This part joins a plug-in relay to its wires in a dry, dusty 40 °C cabinet. Millimetres from the plug axis and the underside.

- Plug: eleven live pins, 2.38 x 10, on a 19.05 circle; post 8 x 15, key 2.2 wide to y 5.1; seat z 33.
- Load: 7.5 A at 220 V AC, or 10 A at 24 V DC.
- M3.5 screws at (±4.65, ±20) and (±13.95, ±20), floor z 12; (±15.7, 8.5) and (-15.7, -10), floor z 22. Each clamps two 1.78 wires.
- Below each floor: a 1 mm strap and a nut 7.6 x 7.2 x 2, taking 0.8 N m.
- Radial forks 0.8 thick reach z 31.8 around the pins.
- Plate: from below to z 6.5, with barbs 3.3 wide at (±20.5, ±15.8).
- Latch spring: 7.7 N at y -24.2.
- Latch: slides 2.3 towards -y, to a stop at y -24.2; its fin, 1.2 wide, reaches z 5.
- Hold-down clip: hooks under 5.8 wide, at (21.25, -11.1) and (-21.25, 8.5), z 20.8 to 23.1.
- Mounting: 35 mm rail below z 4.2, or two M4 cheese-head screws 34 apart.
- Within 48 x 65; class V-0; 300,000 a year.

Eleven terminals must fit within 48 mm, with a 1.78 mm wire on each side of every screw. Bays 7.2 mm wide leave (7.2 - 3.5) / 2 = 1.85 mm a side. Each end has four bays on the lower floor and the other three stand 10 mm higher, so the body is 42.5 x 51 mm.

It is injection moulded in PC V0, which insulates, meets the fire class and lets the side walls spring over the plate's barbs. Slits inside those walls free them. Straps, forks and nuts drop in from below, into chambers that ribs keep apart.

The nut pockets narrow to 0.1 mm of play a side at the floor. Neglecting the strap's opening, 0.8 N m presses four half-flanks with 800 / (4 x 2.7 x 2 x 1.35) = 27 MPa on average; this needs a test.

Slots in the boss centre the forks under 2.8 mm pin holes. The keyed bore admits the post one way round. A tongue seats the latch spring.

The model, in CadQuery:

```python
"""Socket body."""

from math import atan2, cos, degrees, hypot, radians, sin, tan
import cadquery as cq

DRAFT = 0.6
SLOPE = tan(radians(DRAFT))
PLAY, SLIDE_PLAY, SNUG = 0.2, 0.15, 0.1
PINS = range(1, 12)
PIN_R = 19.05 / 2
SPIGOT_L = 15
KEY_W = 2.2
KEY_R = 5.1
BORE_D, PIN_HOLE_D = 8.25, 2.8
RAIL_Y = 17.7
RAIL_Z = 4.2
HALF_W = 21.25
HALF_L = 25.5
WALL = 1.3
PARTITION = 1.2
BEVEL = 1.4
INNER_X = 19.9
INNER_Y = 14.8
SLIT_X = 19
SKIRT_X = 20
SEAM_X = 18.2
PLATE_Z, LOW_FLOOR, LOW_TOP, UP_FLOOR, UP_TOP, BOSS_TOP = 6.5, 12, 18.5, 22, 28.5, 33
UP_FRONT, UP_REAR, SILL_Y, BOSS_D, HUB_D = -15.5, 14, 16.8, 27, 12.8
BORE_END = BOSS_TOP - SPIGOT_L - 0.5
BAY_PITCH, BAY_W, UP_X, SCREW_IN = 9.3, 7.2, 15.7, 5.5  # 1.85 on each side of a screw takes a solid wire of 2.5 mm2
MOUNT_X, MOUNT_Y, MOUNT_L, MOUNT_W, SEAT_W, SEAT_Z = 17, -1.6, 5.3, 4.5, 7.8, 26.3
CATCH_Y, CATCH_W, CATCH_Z, WINDOW_H = 15.8, 3.7, 5.4, 2.3
RECESS_W, RECESS_H, RECESS = 5.7, 2.8, 0.7
FOOT_Y, FOOT_W = 7.3, 3.7
EYE_Y, EYE_W, EYE_Z, EYE_DEPTH = -11.1, 5.8, 20.8, 2.8
BAY_X = [(k - 1.5) * BAY_PITCH for k in range(4)]
MOUNTS = [(-MOUNT_X, MOUNT_Y), (MOUNT_X, MOUNT_Y)]
BAYS = {**{n: (x, -HALF_L, LOW_FLOOR) for n, x in zip((5, 6, 7, 8), BAY_X)},
        **{n: (x, HALF_L, LOW_FLOOR) for n, x in zip((2, 1, 11, 10), BAY_X)},
        3: (-UP_X, UP_REAR, UP_FLOOR), 4: (-UP_X, UP_FRONT, UP_FLOOR), 9: (UP_X, UP_REAR, UP_FLOOR)}
FACING = {n: 1 if BAYS[n][1] > 0 else -1 for n in PINS}
SCREWS = {n: (x, y - FACING[n] * SCREW_IN, z) for n, (x, y, z) in sorted(BAYS.items())}
REAR_RIBS = [[(5.9, 9.2), (5.9, 15.7)], [(12.9, 5.9)], [(HALF_W, -3)]]
RIBS = [*REAR_RIBS, *[[(-x, y) for x, y in rib] for rib in REAR_RIBS], [(0, SILL_Y)], [(-11.1, -9.6)],
        [(-3.4, -11.6), (-6.5, -15.7)], [(2.9, -9.9), (2.9, -15.7)], [(BAY_PITCH, -8), (BAY_PITCH, -SILL_Y)]]
REAR_NEST = [(10.5, 4.8), (12.9, 5.9), (15.8, 5.9), (15.8, 3.4), (HALF_W, 3.4), (HALF_W, 13.6), (11.9, 13.6), (10.5, 12.2)]
FRONT_NEST = [(-10.5, -9.2), (-14, -9.2), (-14, MOUNT_Y), (-HALF_W, MOUNT_Y), (-HALF_W, -INNER_Y), (-10.5, -INNER_Y)]
STRAP_T = 1
STRAP_W = 2.6
PAD_FRONT = 2.8
STRAP_TURNS = {2: [(-8.5, 12.4)], 3: [(-13.5, 3)], 5: [(-8.6, -12.9)], 8: [(13, -7.5)]}
FLIPPED = {9: 3, 10: 2, 11: 1}  # these terminals take the opposite strap, turned over
FORK_T = 0.8
FORK_HALF = 2.25
GUIDE_Z = (30.4, 32)  # the slots in the boss that centre the forks' tips
NUT_W = 7.6
NUT_L = 7.2
NUT_R = 1
LATCH_TOP = 5
TONGUE_X = 4.8
FIN_X = 0.6
POCKET_Z = 0.9
TONGUE_Y = WALL - HALF_L


def pin_angle(n):
    return 90 + (n - 0.5) * 360 / len(PINS)


def pin_at(n, r=PIN_R):
    return r * cos(radians(pin_angle(n))), r * sin(radians(pin_angle(n)))


def drafted(plan, z0, z1, taper=DRAFT):
    """Lofts a plan from z0 to z1, narrowing on the way by the mould's draft; plan(grow) draws it."""
    shrink = abs(z1 - z0) * tan(radians(taper))
    wires = [plan(grow).val().moved(cq.Location((0, 0, z))) for grow, z in ((0, z0), (-shrink, z1))]
    return cq.Workplane(obj=cq.Solid.makeLoft(wires, True))


def about(half, middle=0):
    return middle - half, middle + half


def block(xs, ys, zs, taper=DRAFT, r=0):
    """A block between two x, two y and two z, with corner radius r."""
    w, h = abs(xs[1] - xs[0]), abs(ys[1] - ys[0])

    def plan(grow):
        middle = cq.Workplane(origin=(sum(xs) / 2, sum(ys) / 2, 0))
        if r:
            return middle.rect(w - 2 * r, h - 2 * r).offset2D(r + grow)
        return middle.rect(w + 2 * grow, h + 2 * grow)

    return drafted(plan, *zs, taper)


def rounds(d, zs, taper=DRAFT):
    """A drafted round on the socket's axis."""
    z0, z1 = zs
    height = abs(z1 - z0)
    end_r = d / 2 - height * tan(radians(taper))
    return cq.Workplane(obj=cq.Solid.makeCone(
        d / 2, end_r, height, cq.Vector(0, 0, z0), cq.Vector(0, 0, 1 if z1 > z0 else -1)))


def slot(x, y, length, width, zs, taper=DRAFT, angle=0):
    def plan(grow):
        return cq.Workplane(origin=(x, y, 0)).slot2D(length + 2 * grow, width + 2 * grow, angle)

    return drafted(plan, *zs, taper)


def track(points, width, zs, taper=DRAFT):
    """Bands with round ends along the points."""
    return [slot((xa + xb) / 2, (ya + yb) / 2, hypot(xb - xa, yb - ya) + width, width, zs, taper,
                 degrees(atan2(yb - ya, xb - xa)))
            for (xa, ya), (xb, yb) in zip(points, points[1:])]


def outline(points, zs, taper=DRAFT):
    """A drafted polygon, its points given counterclockwise."""
    points = [cq.Vector(x, y, 0) for x, y in points]

    def plan(grow):
        corners = []
        for a, b, c in zip(points[-1:] + points[:-1], points, points[1:] + points[:1]):
            n0 = (b - a).normalized().cross(cq.Vector(0, 0, 1))
            n1 = (c - b).normalized().cross(cq.Vector(0, 0, 1))
            corners.append(b + (n0 + n1) * (grow / (1 + n0.dot(n1))))
        return cq.Workplane().polyline([(p.x, p.y) for p in corners]).close()

    return drafted(plan, *zs, taper)


def strap_way(n):
    if n in FLIPPED:
        return [(-x, y) for x, y in strap_way(FLIPPED[n])]
    return [pin_at(n), pin_at(n, PIN_R + 2), *STRAP_TURNS.get(n, []), SCREWS[n][:2]]


def nut_pocket(n):
    """Pocket for nut and pad, with the strap's way in: draft brings both to a snug fit at the bay's floor"""
    x, y, floor = SCREWS[n]
    grow = SNUG + (floor - PLATE_Z) * SLOPE
    zs = (PLATE_Z, floor)
    return [block(about(NUT_W / 2 + grow, x), about(NUT_L / 2 + grow, y), zs, r=NUT_R + grow),
            *track(strap_way(n)[-2:], STRAP_W + 2 * grow, zs)]


def socket_chambers():
    """The eleven rooms inside the body, open below"""
    upper = (UP_FRONT + WALL + 0.2, UP_REAR - WALL - 0.2)
    full = (PLATE_Z, BOSS_TOP)
    rooms = (
        block(about(HALF_W), about(HALF_L), (PLATE_Z, LOW_FLOOR), taper=0)
        .union(block(about(HALF_W), upper, (LOW_FLOOR, UP_FLOOR)))
        .union(block((-9, 16.5), (upper[0] + 0.3, MOUNT_Y - SEAT_W / 2 - WALL), (UP_FLOOR, UP_TOP - 1.6)))
        .union(block((0, HALF_W), (EYE_Y + EYE_W / 2 + WALL, MOUNT_Y), (UP_FLOOR, SEAT_Z - 1.6)))
        .union(block(about(10), (MOUNT_Y + SEAT_W / 2 + WALL, upper[1] - 0.3), (UP_FLOOR, UP_TOP - 1.6)))
        .union(rounds(BOSS_D - 2 * WALL, (UP_FLOOR, GUIDE_Z[0])))
        .cut(block((HALF_W - EYE_DEPTH - WALL, HALF_W + 1), about(EYE_W / 2 + WALL, EYE_Y), (UP_FLOOR, EYE_Z - WALL)))
        .intersect(block(about(INNER_X), about(INNER_Y), full))
        .cut(rounds(HUB_D, full, -DRAFT))
    )
    # Partitions and nests thicken upwards
    walls = []
    for rib in RIBS:
        walls += track([(0, 0), *rib], PARTITION, full, -DRAFT)
    for s in (-1, 1):
        walls += track([(s * (MOUNT_X - 0.4), MOUNT_Y), (s * HALF_W, MOUNT_Y)], MOUNT_W + 2 * WALL, full, -DRAFT)
        walls.append(outline([(s * x, y) for x, y in REAR_NEST[::s]], full, -DRAFT))
    walls.append(outline(FRONT_NEST, full, -DRAFT))
    for wall in walls:
        rooms = rooms.cut(wall)
    for n in PINS:
        for pocket in nut_pocket(n):
            rooms = rooms.union(pocket)
    for i in (-1, 1):
        for j in (-1, 1):  # slits free the side walls where they spring over the plate's barbs
            rooms = rooms.union(block((i * SLIT_X, i * INNER_X), (j * (CATCH_Y - CATCH_W - WALL), j * (HALF_L - WALL - PLAY)),
                                      (PLATE_Z, LOW_FLOOR)))
    guide = block(about(FORK_HALF, PIN_R), about((FORK_T + SLIDE_PLAY) / 2), GUIDE_Z[::-1], taper=-8)
    for n in PINS:
        rooms = rooms.union(guide.rotate((0, 0, 0), (0, 0, 1), pin_angle(n)))
    return rooms


def side_openings(xs):
    """Rail recess around the feet, and the windows for the plate's barbs."""
    openings = block(xs, about(RAIL_Y), (0, RAIL_Z), taper=0)
    for s in (-1, 1):
        openings = (
            openings
            .cut(block(xs, about(FOOT_W / 2, s * FOOT_Y), (0, RAIL_Z), taper=0))
            .union(block(xs, about(CATCH_W / 2, s * CATCH_Y), (CATCH_Z, CATCH_Z + WINDOW_H), taper=0))
        )
    return openings


seat = about(SEAT_W / 2, MOUNT_Y)
sill, lean, tip = LOW_FLOOR + WALL, (UP_TOP - LOW_FLOOR) * SLOPE, POCKET_Z + PLAY

body = (
    cq.Workplane()
    .box(2 * HALF_W, 2 * HALF_L, LOW_TOP, centered=(True, True, False))
    .edges("|X and >Z")
    .chamfer(BEVEL)
)
for x in BAY_X:
    body = body.cut(block(about(BAY_W / 2, x), about(HALF_L + 1), (LOW_FLOOR, LOW_TOP), -DRAFT))
upper_body = (
    cq.Workplane("YZ", origin=(-HALF_W, 0, 0))
    .polyline([(UP_FRONT, sill), (UP_REAR, sill), (UP_REAR - lean, UP_TOP), (UP_FRONT + lean, UP_TOP)])
    .close()
    .extrude(2 * HALF_W)
    .edges("|X and >Z")
    .chamfer(BEVEL)
)
body = body.union(block(about(HALF_W), about(SILL_Y), (LOW_FLOOR, sill), taper=0)).union(upper_body)
for n in (3, 4, 9):
    x, y, z = BAYS[n]
    body = body.cut(block(about(BAY_W / 2, x), (y, MOUNT_Y + FACING[n] * (SEAT_W / 2 + WALL)), (z, UP_TOP), -DRAFT))
body = body.cut(block(about(HALF_W), seat, (SEAT_Z, UP_TOP), 0))  # seats for two M4 cheese-head screws
body = body.union(rounds(BOSS_D, (UP_FLOOR, BOSS_TOP)))

# Eye for a hold-down clip
eye = about(EYE_W / 2, EYE_Y)
body = body.cut(block((HALF_W - EYE_DEPTH, HALF_W - WALL), eye, (EYE_Z, UP_TOP), -DRAFT))
for zs in ((EYE_Z, EYE_Z + WINDOW_H), (SEAT_Z, UP_TOP)):
    body = body.cut(block((HALF_W - WALL, HALF_W), eye, zs, 0))
# Ledge for the clip's other hook
body = body.cut(block(about(RECESS, -HALF_W), about(EYE_W / 2, SCREWS[3][1]), (EYE_Z, EYE_Z + WINDOW_H), 0))

# Underside
body = body.cut(block(about(SKIRT_X), about(HALF_L - WALL), (0, PLATE_Z)))
body = body.cut(block(about(SEAM_X), about(HALF_L + 1), (0, PLATE_Z)))

# Forked tongue: the latch's stop and the spring's seat, with a ramp that lifts the spring off the latch's fin
ramp = (
    cq.Workplane("YZ", origin=(-TONGUE_X, 0, 0))
    .polyline([(TONGUE_Y, tip + 1.1), (TONGUE_Y - 0.6, tip), (TONGUE_Y, tip)])
    .close()
    .extrude(2 * TONGUE_X)
)
body = (
    body
    .union(block(about(TONGUE_X), (-HALF_L, TONGUE_Y), (PLATE_Z, tip)))
    .cut(block(about(FIN_X + PLAY), (-HALF_L, TONGUE_Y), (LATCH_TOP + PLAY, tip), -DRAFT))
    .cut(ramp)
)

body = body.cut(socket_chambers())
for n, (x, y, z) in SCREWS.items():  # the bay's floor reaches over the nut's front edge and holds the terminal down
    ys = [y + FACING[n] * reach for reach in (PAD_FRONT + SNUG, NUT_L / 2 + PLAY)]
    body = body.union(block(about(NUT_W / 2 + PLAY, x), ys, (z - STRAP_T, z), taper=0))
for side in (-HALF_W, HALF_W):
    body = body.cut(side_openings(about(HALF_W - INNER_X + PLAY, side)))
# A shallow recess under the mouth of each bay
for x, y, z in BAYS.values():
    body = body.cut(block(about(RECESS_W / 2, x), about(RECESS, y), (z - RECESS_H, z), taper=-DRAFT))
for x, y in MOUNTS:
    body = body.cut(slot(x, y, MOUNT_L, MOUNT_W, (SEAT_Z, PLATE_Z), -DRAFT))

# The bore tapers with the spigot, and is relieved below it
body = (
    body
    .cut(rounds(BORE_D, (BOSS_TOP, BORE_END)))
    .cut(block(about(KEY_W / 2 + SNUG), (0, KEY_R + SNUG), (BOSS_TOP, BORE_END), r=0.6))
    .cut(rounds(HUB_D - 2 * WALL, (PLATE_Z, BORE_END)))
    .cut(rounds(BORE_D + 1, (BOSS_TOP, BOSS_TOP - 1), 45))
)
body = (
    body
    .copyWorkplane(cq.Workplane("XY", origin=(0, 0, BOSS_TOP)))
    .polarArray(PIN_R, pin_angle(1), 360, len(PINS))
    .cskHole(PIN_HOLE_D, PIN_HOLE_D + 2 * PLAY, 90, depth=BOSS_TOP - GUIDE_Z[0])
)

result = body
```
